- Four of these stand upright across each glued end box of a tabletop football game, backing its joints: 80,000 a year.
- Datum, seen from the side: the goal wall's front face, at its lower edge (x back, y up).
- Inner faces of the 12 mm boards round it: goal wall x 12; top board y 92, back to x 39.7; sloping board from there down to (75, 30.8); end wall x 75.
- The two outer ones lie against the side panels. Each takes an M6 bolt at (37.5, 53) that enters 11.4 mm, and a tee nut with a 7.7 mm barrel, 7.7 long, and a 19 mm flange. The bolt may be pulled with 300 N.
- The two inner ones flank the goal and turn slanting shots back; the ball weighs 20 g.
- Hidden from outside.

Small glue blocks would back the joints, but they wouldn't stop a ball or hold a nut. One full plate does all three jobs, so I fill the whole outline and let its edges touch all four boards. That also sets the box square while the glue dries.

It is 12 mm MDF, routed from offcuts of the cabinet's sheet. At that thickness the nut's barrel, driven in from the far face, stays inside the board, and the bolt still gets about 7 mm of thread.

The nut's hole is 7.7 mm, a drive fit. Its flange lies about 12 mm inside the sloping edge and presses on the board at under 2 MPa for 300 N.

The inner cheeks don't need the hole, but they get it too. One piece then serves all four places, and nobody can fit the wrong one.

CAD program (CadQuery, mm):

```python
"""Cheek."""

import math
import cadquery as cq

LENGTH = 996
BOARD = 12  # MDF; its oak decor foil and edge banding count as finish
GOAL_X, BOX_TOP, KNEE_Z, SLOPE = 411, 362, 292, 60
BOX_Z = 258  # lower edge of the goal wall, which stands on the legs
BOX_DEPTH = LENGTH / 2 - GOAL_X
SLOPE_W = (BOX_TOP - KNEE_Z) / math.sin(math.radians(SLOPE))
TOP_W = BOX_DEPTH - SLOPE_W * math.cos(math.radians(SLOPE))
GOAL_WALL_H = BOX_TOP - BOX_Z
TOP_MITRE, KNEE_MITRE = SLOPE / 2, (90 - SLOPE) / 2
LEG = 75
LEG_X = (LENGTH - LEG) / 2 - BOARD
TEE_NUT_BARREL = 7.7  # barrel diameter
BOX_BOLT_Z = 311
TEE_HOLE = TEE_NUT_BARREL  # a drive fit


def tan(degrees):
    return math.tan(math.radians(degrees))


CHEEK_NUT = (LEG_X - GOAL_X, BOX_BOLT_Z - BOX_Z)


def cheek_outline():
    back, top = BOX_DEPTH - BOARD, GOAL_WALL_H - BOARD
    return (
        cq.Workplane("XY")
        .polyline([(BOARD, 0), (back, 0), (back, KNEE_Z - BOX_Z - BOARD * tan(KNEE_MITRE)),
                   (TOP_W - BOARD * tan(TOP_MITRE), top), (BOARD, top)])
        .close()
    )


cheek = (
    cheek_outline()
    .extrude(-BOARD)
    .pushPoints([CHEEK_NUT])
    .hole(TEE_HOLE)
)

result = cheek
```
